- A soft sample line, 1.6 mm outside, leaves the top of a moving needle carriage and arches over to a hole in the housing at the front left. This part keeps it from kinking where it leaves.
- Datum: the upper end of the nut on the carriage, with the line coming out vertically on its axis.
- Nut: has a seat 3.2 mm in diameter and 6 mm deep, open upwards, and can be crimped.
- Line: must not bend tighter than 20 mm radius, and is threaded through by hand.
- Motion: 110 mm up and down, several times for each sample, day and night.
- Room: at most 60 mm above the nut.
- Hole: its middle lies 36.5 mm to the left of the nut's axis and 9.5 mm in front of it.
- Column: fixed and upright, 20.6 mm in diameter, its axis 15 mm to the left of the nut's and 7 mm behind it. The nut and this part run down beside it.
- Load: only the line's own springiness.
- Yearly need: 300.

The line fails where it flexes over an edge, so it should leave the nut already leaning to the front left. A short bent tube does that with one bend and no fittings.

I take 304 tube of 3.2 mm, which fits the nut's seat, with a 0.4 mm wall. Its 2.4 mm bore leaves 0.4 mm all round the line for threading. The lower straight is 7 mm: 6 mm sit in the nut and are crimped, and the bend starts 1 mm above.

The bend is 45° at 24 mm radius. That is above the line's 20 mm limit and 7.5 times the tube's diameter, so the tube bends without flattening much. A straight of 11 mm follows. The end stands about 26 mm above the nut and 15 mm to the side, well within the room.

The tube is crimped so that it leans 56° forward of straight left, which clears the column by 4.4 mm. Aimed straight at the hole, 15° forward, it would run into the column on the way down.

Cut square, the tube's upper mouth would only give the line another edge to flex over. So the bore's edge at that end has a radius of 0.3 mm, which leaves 0.1 mm of the wall flat, and is polished.

The part in FreeCAD (millimetres):

```python
"""Tube guide. z = 0 is its lower end, 6 below the nut's upper end; it leans to +x. The sizes z and turn only place it in the machine."""

import math

import FreeCAD as App
import Part
from FreeCAD import Vector

TUBE_GUIDE = dict(z=396, d=3.2, wall=0.4, rise=7, r=24, angle=45, out=11, turn=236, mouth=0.3)


def disc(radius):
    return Part.Face(Part.Wire(Part.makeCircle(radius)))


rise, r, angle, out = (TUBE_GUIDE[size] for size in ("rise", "r", "angle", "out"))
section = disc(TUBE_GUIDE["d"] / 2).cut(disc(TUBE_GUIDE["d"] / 2 - TUBE_GUIDE["wall"])).Faces[0]

straight = section.extrude(Vector(0, 0, rise))

bend_centre = Vector(r, 0, rise)
bend_start = section.translated(Vector(0, 0, rise))
arc = bend_start.revolve(bend_centre, Vector(0, 1, 0), angle)

bend_end = bend_start.rotated(bend_centre, Vector(0, 1, 0), angle)
lean = math.radians(angle)
outlet = bend_end.extrude(Vector(out * math.sin(lean), 0, out * math.cos(lean)))

guide = straight.multiFuse([arc, outlet]).removeSplitter()

upper_end = max(guide.Faces, key=lambda f: f.CenterOfMass.z)
bore_edge = min(upper_end.Edges, key=lambda e: e.Length)
guide = guide.makeFillet(TUBE_GUIDE["mouth"], [bore_edge])  # the bore's upper edge, polished: the line flexes over it

result = guide
Part.show(result)
```
